The nose of a toy car needs a cross-piece that ties two ABS cage sides together for good, carries the front of a sheet-metal hood and holds two 3 mm headlamps; 200,000 are needed a year, for indoor floors and dry ground. From a datum on the car's middle line (x rearward, z up), each cage side offers two blind sockets at z = 0, 2.3 mm in bore and 3.3 mm deep, with mouths 27.7 mm out at x = 0 and 28.5 mm out at x = 7. The hood's underside lies at z = 2.2, with holes for 2 mm tapping screws at x = 3.5, y = ±24; the lamps look forward at y = ±17, z = -7, with their flanges bearing at x = -1, and a child may lift the car's 7.4 N by the hood.

The joint to the cage is permanent, so I mould the bar in ABS too and cement it. Two 3 mm cross tubes end in pegs of 2.2 mm, 3 mm long, which leave 0.1 mm for cement. Shared by four pegs, 7.4 N shears each with only about 0.5 MPa.

A 1.6 mm floor joins the tubes. From its front edge a 1.9 mm wall hangs 11.5 mm down to carry the lamps, and a 1.6 mm gusset near each end keeps it from folding back. Each lamp sits in a 3.1 mm bore through a block 6 mm wide; the block's rear face is the seat for the flange. The hood rests on two 4.6 mm bosses with 1.6 mm pilot holes, 5 mm deep.

The mould parts through the middle of the tubes. Only the lamp bores lie across its opening, and since both face forward, one slide forms them with their bezels.

CAD program (CadQuery, mm):

```python
"""Lamp bar. x from the front pegs' axis, z from the middle of all four pegs."""

from math import radians, tan
import cadquery as cq

WALL, DRAFT, BORE_DRAFT = 1.6, 1, 0.6  # mouldings
PLAY = 0.1
SMALL_PILOT = 1.6
SMALL_BOSS = 4.6
CAGE_Y = 37
BELT_Z = 123.5
LEAN = 0.25
NOSE_FOLD, NOSE_TAPER, TAIL_FOLD, TAIL_TAPER = -60, 0.115, 99.5, 0.133
RAIL_TUBE = 3
PEG_D = 2.2
PEG_L = 3
SOCKET_L = 4.5
HOOD_RAIL_Z = 122
NOSE = (-102, HOOD_RAIL_Z)
NOSE_JOINT = (-95, HOOD_RAIL_Z)
HOOD_Z = 124.2
HOOD_SCREWS = [(-98.5, 24), (-56.5, 23.5)]
LAMP_WALL_X, LAMP_X, LAMP_Y, LAMP_Z, LAMP_D = -106.5, -102, 17, 115, 3  # the lamps' places


def disc(d, at=(0, 0)):
    return cq.Sketch().push([at]).circle(d / 2).reset()


def plate(x0, x1, y0, y1, r=0):
    outline = cq.Sketch().push([((x0 + x1) / 2, (y0 + y1) / 2)]).rect(x1 - x0, y1 - y0).reset()
    return outline.vertices().fillet(r).reset() if r else outline


def drafted(outline, height, draft=DRAFT):
    """The outline at z = 0, extruded up or down and narrowing on its way."""
    body = cq.Workplane("XY").placeSketch(outline).extrude(abs(height), taper=draft)
    return body if height > 0 else body.mirror("XY")


def barrel(outline, z0, z1):
    """Drafted both ways from the parting."""
    return drafted(outline, z0).union(drafted(outline, z1))


def pilot(at, z0, z1, d, land=3):
    """A cored hole with a lead-in at z0, drafted down to a land of its true size at z1."""
    mouth = d / 2 + (z0 - z1 - 0.3 - land) * tan(radians(BORE_DRAFT))
    return (
        cq.Workplane("XZ", origin=(*at, 0))
        .polyline([(0, z0), (mouth + 0.2, z0), (mouth, z0 - 0.3), (d / 2, z1 + land), (d / 2, z1), (0, z1)])
        .close()
        .revolve(360, (0, 0), (0, 1))
    )


def cage_inset(x, z):
    """How far the cage lies inside its widest plane: it leans in above the belt and narrows at both ends."""
    return LEAN * max(z - BELT_Z, 0) + NOSE_TAPER * max(NOSE_FOLD - x, 0) + TAIL_TAPER * max(x - TAIL_FOLD, 0)


def peg_root(node):
    return CAGE_Y - cage_inset(*node) - SOCKET_L


def cross_tube(x, node):
    """A tube between the cage sides, with a peg at each end."""
    root = peg_root(node)
    axis = cq.Workplane("XZ", origin=(x, 0, 0))
    pegs = axis.circle(PEG_D / 2).extrude(root + PEG_L, both=True).faces("<Y or >Y").edges().chamfer(0.3)
    tube = cq.Workplane("XZ", origin=(x, 0, 0)).circle(RAIL_TUBE / 2).extrude(root, both=True)
    return tube.union(pegs)


def web(side):
    """Straight walls from one level to the next."""
    levels = []
    for x, lean, z in ((rear + 3, 0, 0), (rear + 2, 0.1, drop + 1), (2, 0.15, drop - 2.5)):
        y0, y1 = side * (screw_y - 0.8 + lean), side * (screw_y + 0.8 - lean)
        corners = [(front + 1, y0, z), (x, y0, z), (x, y1, z), (front + 1, y1, z)]
        levels.append(cq.Wire.makePolygon([cq.Vector(*c) for c in corners], close=True))
    return cq.Workplane(obj=cq.Solid.makeLoft(levels, True))


front, rear, drop = LAMP_WALL_X - NOSE[0], NOSE_JOINT[0] - NOSE[0], LAMP_Z - HOOD_RAIL_Z
screw_x, screw_y = HOOD_SCREWS[0][0] - NOSE[0], HOOD_SCREWS[0][1]
back, top = LAMP_X - 1 - NOSE[0], HOOD_Z - HOOD_RAIL_Z

bar = barrel(plate(front, rear, -screw_y - 1, screw_y + 1, 1), -WALL / 2, WALL / 2)
bar = bar.union(drafted(plate(front, front + 1.9, -screw_y - 1, screw_y + 1, 0.7), drop - 4.5))
for x, node in ((0, NOSE), (rear, NOSE_JOINT)):
    bar = bar.union(cross_tube(x, node))
for side in (1, -1):
    lamp_y = side * LAMP_Y
    bar = bar.union(web(side))
    bar = bar.union(drafted(plate(front + 1, back + 0.1, lamp_y - 3, lamp_y + 3), drop - 3, BORE_DRAFT))
    collar = cq.Plane(origin=(front + 0.5, lamp_y, drop), xDir=(0, 1, 0), normal=(-1, 0, 0))
    bar = bar.union(cq.Workplane(collar).circle(3).extrude(1.1, taper=10))
    bar = bar.cut(
        cq.Workplane("YZ", origin=(front - 1, lamp_y, drop)).circle((LAMP_D + PLAY) / 2).extrude(back - front + 2)
    )  # 3 mm LED
    bar = bar.union(barrel(disc(SMALL_BOSS, (screw_x, side * screw_y)), -4, top))
    bar = bar.cut(pilot((screw_x, side * screw_y), top, -2.8, SMALL_PILOT))

result = bar
```
